Inside a cryogenic refrigerator, a moving container holds metal shot that stores heat between 80 K at its top and 20 K at its bottom. This is its body. Heights count from its lower end.
- It moves by 25 mm in a 36 mm bore and stops 1.5 mm above the floor. The lowest 32 mm of the bore are copper, which the gas leaving the shot must cool.
- Contents: 435 g of 0.3 mm bismuth shot, about 71 cm³, between two felt pads (2 mm when squeezed) and two porous discs, 28 × 3 mm.
- A screwed cap closes the top: thread M30 × 1, 11 mm long, with its shoulder at 166.2 mm.
- Pressure drop through the shot: up to 0.5 bar.
- Little heat may flow down the wall.
- Dry helium.

Heat flowing down the wall would be lost cooling, so the body is phenolic laminate, a poor conductor that turns well. It is 35.6 mm across, 0.2 mm clear of the bore all round. The 28 mm bed leaves a 3.8 mm wall and gives the shot 116 mm of length. The cap's thread presses on the upper disc, and the squeezed felt keeps the shot tight when everything shrinks. A relief ends the thread.

Below the bed, a recess 22 mm across and 6 mm deep collects the gas. Two 3 mm cross drillings let it out on four sides, 26 mm above the lower end. From there the body is only 35 mm across, so the gas runs down a 0.5 mm gap along the bore and takes heat from the copper.

The solid 23 mm foot fills space that would otherwise hold idle gas. Half a bar pulls on the thread with only about 50 N.

The model, in build123d:

```python
"""Second shell."""

from math import cos, radians, sin
from build123d import *

STATION_Z = 204.2
STATION_T = 12
STATION_FLOOR = 18
THROW, END_GAP = 12.5, 1.5
SHELL_2_D, NOSE_2_D, NOSE_2_L, BED_2_D, FLOOR_2, PLENUM_2_D, PLENUM_2 = 35.6, 35, 30, 28, 29, 22, 6
HEAD_2 = 28
THREAD_2 = 30
SCREW_2 = 11
OUTLET_2 = 3
LINK_SOCKET = 14
LINK_GAP = 2
FOOT_1, FOOT_2 = STATION_Z + STATION_FLOOR + END_GAP + THROW, STATION_T + END_GAP + THROW
TOP_2 = FOOT_1 - LINK_SOCKET - LINK_GAP
SHELL_2_L = TOP_2 - HEAD_2 - FOOT_2
SHELL_2 = [(0, 0), (NOSE_2_D, 0, 1), (NOSE_2_D, NOSE_2_L), (SHELL_2_D, NOSE_2_L + 1), (SHELL_2_D, SHELL_2_L), (THREAD_2, SHELL_2_L),
           (THREAD_2, SHELL_2_L - SCREW_2 - 2), (BED_2_D, SHELL_2_L - SCREW_2 - 2), (BED_2_D, FLOOR_2), (PLENUM_2_D, FLOOR_2),
           (PLENUM_2_D, FLOOR_2 - PLENUM_2), (0, FLOOR_2 - PLENUM_2)]
SHELL_2_RELIEF = (THREAD_2 + 0.4, SHELL_2_L - SCREW_2 - 2, SHELL_2_L - SCREW_2)


def polar(r, angle, centre=(0, 0)):
    return centre[0] + r * cos(radians(angle)), centre[1] + r * sin(radians(angle))


def chamfered(outline):
    """The corners of a half section as (radius, z), with its chamfers cut."""
    points, corners = [Vector(p[0] / 2, p[1]) for p in outline], []
    for k, p in enumerate(points):
        sides = (points[k - 1], points[(k + 1) % len(points)])
        corners += [p + (q - p).normalized() * outline[k][2] for q in sides] if len(outline[k]) > 2 else [p]
    return [(p.X, p.Y) for p in corners]


def turned(outline, mode=Mode.ADD):
    revolve(Face(Wire.make_polygon([(r, 0, z) for r, z in chamfered(outline)])), Axis.Z, mode=mode)


def grooved(*grooves, open_to=200):
    for d, low, high in grooves:
        turned([(d, low), (open_to, low), (open_to, high), (d, high)], Mode.SUBTRACT)


def drilled(d, start, way, depth):
    add(Solid.make_cylinder(d / 2, depth, Plane(origin=start, z_dir=way)), mode=Mode.SUBTRACT)


def cross_hole(d, z, angle=0):
    drilled(d, (*polar(-50, angle), z), (*polar(1, angle), 0), 100)


with BuildPart() as shell:
    turned(SHELL_2)
    grooved(SHELL_2_RELIEF, open_to=0)
    for angle in (0, 90):
        cross_hole(OUTLET_2, FLOOR_2 - PLENUM_2 / 2, angle)

result = shell.part
```
